Design the carriage that takes a glue head along a beam, past a fixed cover. Datum: the ball screw's axis at the carriage's middle; x along the travel, to the right as seen from the front, y forward, z up.

Four guide blocks, 57 long, have their faces at y 22, centres x ±31, z ±45, M4 on 26 x 26. The nut housing, also at y 22, has M5 at x 13 and 37, z ±20. The head's plate stands at y 43: M4 at z ±73.5, x -45, 0, 45; 4 mm dowels at (x 22.5, z 73.5) and (x -22.5, z -73.5).

In between lies the cover, front at y 40, with edges at z ±66 to ±67 that reach back to y 32. The beam's lips, z ±64 to ±67, come forward to y 24. A sensor flag, 10 wide, lies centrally at y 29, M3 at x ±30. Load: 12 kg, 130 ahead; drive peak 530 N. 200 a year.

The head must be held from behind a cover that never moves, so the carriage reaches round it above and below. The only way through is the 8 mm slot between beam lip and cover edge. A 6 mm neck passes there with 1 mm on each side, and opens into a 10 mm wing that comes forward to y 43.

That shape is constant along the travel, so it is a sawn 6063 extrusion rather than a plate with bolted arms, whose joints could shift. Its back and both wing faces are milled, because blocks and head register there. It is 120 mm long, which just covers the blocks.

The load tips it with 118 N x 0.13 m = 15 N m. Over rails 90 mm apart that is 170 N, or 85 N per block. The drive's peak asks more: at most 530 N x 0.13 m = 69 N m turns the carriage about the vertical. Over block centres 62 mm apart that is 1110 N, or 555 N per block. The worst block so carries 640 N, and each of its four screws 160 N; blocks of this size are rated for several kN. Screws for blocks and nut are counterbored, and a 3 mm groove takes the flag.

The model, in CadQuery:

```python
"""X slider. Its wings pass over and under the beam cover.

Here x is up, y forward, and z along the travel, to the right as seen from the front: the brief's x and z change places.
"""

import cadquery as cq

PITCH = {4: 0.7}
TAP_DRILL = {4: 3.3}
CLEARANCE = {4: 4.5, 5: 5.5}
COUNTERBORE = {4: 7.8, 5: 9.5}
LEAD_IN = 0.5
RAIL_X = 45
GUIDE_HOLES = (26, 26)
GUIDE_AT = 31
CARRIAGE_Y, CARRIAGE_L = (22, 32), 120
HOUSING_SCREW_X = 20
HOUSING_SCREW_Z = (8, 32)
X_HOUSING_AT = 45
SLIDER_HALF, SLIDER_WING, SLIDER_FRONT, SLIDER_GROOVE = 78.5, 10, 43, (6, 3)
SLIDER_NECK = (25, 31)                                          # runs with 1 to spare in the 8 wide slot between beam and cover
WING_SCREW_X, WING_SCREW_Z = SLIDER_HALF - SLIDER_WING / 2, (-45, 0, 45)
WING_DOWELS = ((WING_SCREW_X, 22.5), (-WING_SCREW_X, -22.5))
X_FLAG_SCREW = 30
X_FLAG_Y = CARRIAGE_Y[1] - SLIDER_GROOVE[1]


def pm(half, middle=0):
    return (middle - half, middle + half)


def facing_front(y):
    """A workplane that looks forward at this y; its local coordinates are (z, x)."""
    return cq.Workplane("ZX", origin=(0, y, 0))


GUIDE_SCREWS = [
    (z, x)
    for rail in pm(RAIL_X)
    for block in pm(GUIDE_AT)
    for x in pm(GUIDE_HOLES[0] / 2, rail)
    for z in pm(GUIDE_HOLES[1] / 2, block)
]
HOUSING_SCREWS = [(X_HOUSING_AT - z, x) for x in pm(HOUSING_SCREW_X) for z in HOUSING_SCREW_Z]

wing, (back, front), (groove, depth) = SLIDER_HALF - SLIDER_WING, CARRIAGE_Y, SLIDER_GROOVE
thickness = front - back

# one half of the section, and the other across x = 0
slider = (
    cq.Workplane("XY", origin=(0, 0, -CARRIAGE_L / 2))
    .polyline([
        (0, back),
        (wing - 5.5, back),
        (wing - 5.5, SLIDER_NECK[0]),
        (wing - 0.5, SLIDER_NECK[0]),
        (wing - 0.5, back),
        (SLIDER_HALF, back),
        (SLIDER_HALF, SLIDER_FRONT),
        (wing, SLIDER_FRONT),
        (wing, SLIDER_NECK[1]),
        (wing - 3.5, SLIDER_NECK[1]),
        (wing - 3.5, front),
        (groove, front),
        (groove, front - depth),
        (0, front - depth),
    ])
    .close()
    .extrude(CARRIAGE_L)
    .edges(cq.selectors.NearestToPointSelector((wing, SLIDER_NECK[1], 0)))
    .fillet(1)
    .mirror("YZ", union=True)
)

# screws of the four blocks and of the nut housing: the cap heads lie 0.5 under the face
slider = (
    slider.copyWorkplane(facing_front(front))
    .pushPoints(GUIDE_SCREWS)
    .cboreHole(CLEARANCE[4], COUNTERBORE[4], 4 + 0.5, thickness)
    .pushPoints(HOUSING_SCREWS)
    .cboreHole(CLEARANCE[5], COUNTERBORE[5], 5 + 0.5, thickness)
)

# wings: blind threads with the tap drill's run-out, and reamed dowel holes with the drill's run-out
dowels = [(z, x) for x, z in WING_DOWELS]
slider = (
    slider.copyWorkplane(facing_front(SLIDER_FRONT))
    .pushPoints([(z, x) for x in pm(WING_SCREW_X) for z in WING_SCREW_Z])
    .cboreHole(TAP_DRILL[4], 4, 8, 8 + 2 * PITCH[4])
    .pushPoints(dowels)
    .cskHole(4, 4 + 2 * LEAD_IN, 90, 6)
    .pushPoints(dowels)
    .hole(4 - 0.2, 6 + 0.6)
)

# flag screws, tapped through the groove's floor
slider = (
    slider.copyWorkplane(facing_front(X_FLAG_Y))
    .pushPoints([(z, 0) for z in pm(X_FLAG_SCREW)])
    .hole(3, X_FLAG_Y - back)
)

result = slider
```
